Each desk robot has two 40 mm, 3 W speakers, and each needs an airtight enclosure behind it: 6,000 a year. Take the back of the speaker's mounting plate as datum, with depth measured away from the listener, in mm from the speaker's centre.

The plate is 40.4 square. On its back stands a lip 2.5 high, whose outer faces are 18.3 from the centre. Four screw bosses, about 4.4 in diameter, stand 4.3 deep at (±16, ±16). The speaker's magnet, 21 in diameter, reaches 9.15 deep.

Behind the enclosure a circuit board begins at 13.5. A battery also comes to within 8.5 of the plate, everywhere lower than 15.2 below the centre. On either side a screw post comes to within 20.3 of the centre, 6.5 deep. Above, a foam pad presses on the enclosure's top, 20 above the centre. Two 0.9 mm wires must get out. Sound pressure and handling are the only loads.

The box should hold as much air as its neighbours allow, and must not leak or buzz. It is a moulded ABS cup, 40 mm square and 12 mm deep, with 1.6 mm walls. That leaves 1.25 mm behind the magnet and about 13 cm³ of air before the speaker goes in.

The battery takes the lower corner, so the back steps forward there to 7.9 mm deep, 0.6 mm clear. The step's corners are rounded inside and out to keep the wall even, which avoids sink marks and weak lines.

The inside is 18.4 mm from the centre at the rim, so it slips over the plate's lip with 0.1 mm to spare. ABS can be solvent-cemented to a plate of the same plastic, which seals the joint without screws or a gasket. The wires leave through one 2 mm hole, filled with glue. The walls taper 1°, so the cup draws straight off its core.

The model, in FreeCAD:

```python
"""Speaker box.

The origin is the speaker's centre, on the back of its plate; y points up and z toward the listener, so depth runs along -z.
FLOOR_Z and SPEAKER_Z are heights above the table; BAFFLE_X is the plate's distance from the robot's middle.
"""

import math
import FreeCAD as App
import Part
from FreeCAD import Vector

FLOOR_Z = 3.2
BALLAST = (66, 59, 3)
PACK = (67, 37.2, 18.6)             # two 18650 cells side by side
SPEAKER = 40
SPEAKER_Z = 40
BAFFLE_X = 42
BOX_DEPTH = 12
BOX_T = 1.6


def slope(length, angle):
    return abs(length) * math.tan(math.radians(angle))


BALLAST_TOP = FLOOR_Z + BALLAST[2]
PACK_TOP = BALLAST_TOP + PACK[2]
SPEAKER_LEAD = (-13, 1)


def card(width, height, radius, z=0):
    x, y = width / 2 - radius, height / 2 - radius
    centres = [(x, y), (-x, y), (-x, -y), (x, -y)]
    arcs = [Part.makeCircle(radius, Vector(cx, cy, z), Vector(0, 0, 1), 90 * i, 90 * i + 90)
            for i, (cx, cy) in enumerate(centres)]
    edges = []
    for i, arc in enumerate(arcs):
        following = arcs[(i + 1) % 4]
        edges += [arc, Part.makeLine(arc.Vertexes[-1].Point, following.Vertexes[0].Point)]
    return Part.Wire(edges)


def speaker_cup(depth):
    """The box, `depth` under its outside; stepped at the back to clear the battery, and rounded to an even wall."""
    half, step, back = SPEAKER / 2 - depth, BAFFLE_X - PACK[0] / 2 - 0.6 - depth, BOX_DEPTH - depth
    riser, outside, inside = PACK_TOP + 0.5 - SPEAKER_Z + depth, 1.5 * BOX_T - depth, BOX_T / 2 + depth

    length = BOX_DEPTH + 1
    inset = slope(length, 1)
    cup = Part.makeLoft([
        card(2 * half, 2 * half, 4 - depth),
        card(2 * (half - inset), 2 * (half - inset), 4 - depth - inset, -length),
    ], True, True)

    points = [(25, 1), (-25, 1), (-25, -step), (riser, -step), (riser + slope(back - step, 1), -back), (25, -back)]
    outline = Part.makePolygon([Vector(-SPEAKER, y, z) for y, z in points + points[:1]])
    profile = Part.Face(outline).extrude(Vector(2 * SPEAKER, 0, 0))
    for z, radius in ((-step, inside), (-back, outside)):
        corner = Vector(0, riser, z)
        edge = min(profile.Edges, key=lambda e: e.CenterOfMass.distanceToPoint(corner))
        profile = profile.makeFillet(radius, [edge])
    cup = cup.common(profile)

    back_face = min(cup.Faces, key=lambda f: f.CenterOfMass.z)
    top_edge = max(back_face.Edges, key=lambda e: e.CenterOfMass.y)
    return cup.makeFillet(outside, [top_edge])  # runs on along the tangent edges, all the way round


box = speaker_cup(0).cut(speaker_cup(BOX_T))
box = box.cut(Part.makeCylinder(1, 3, Vector(*SPEAKER_LEAD, -BOX_DEPTH)))  # the lead is glued in here

result = box
Part.show(result)
```
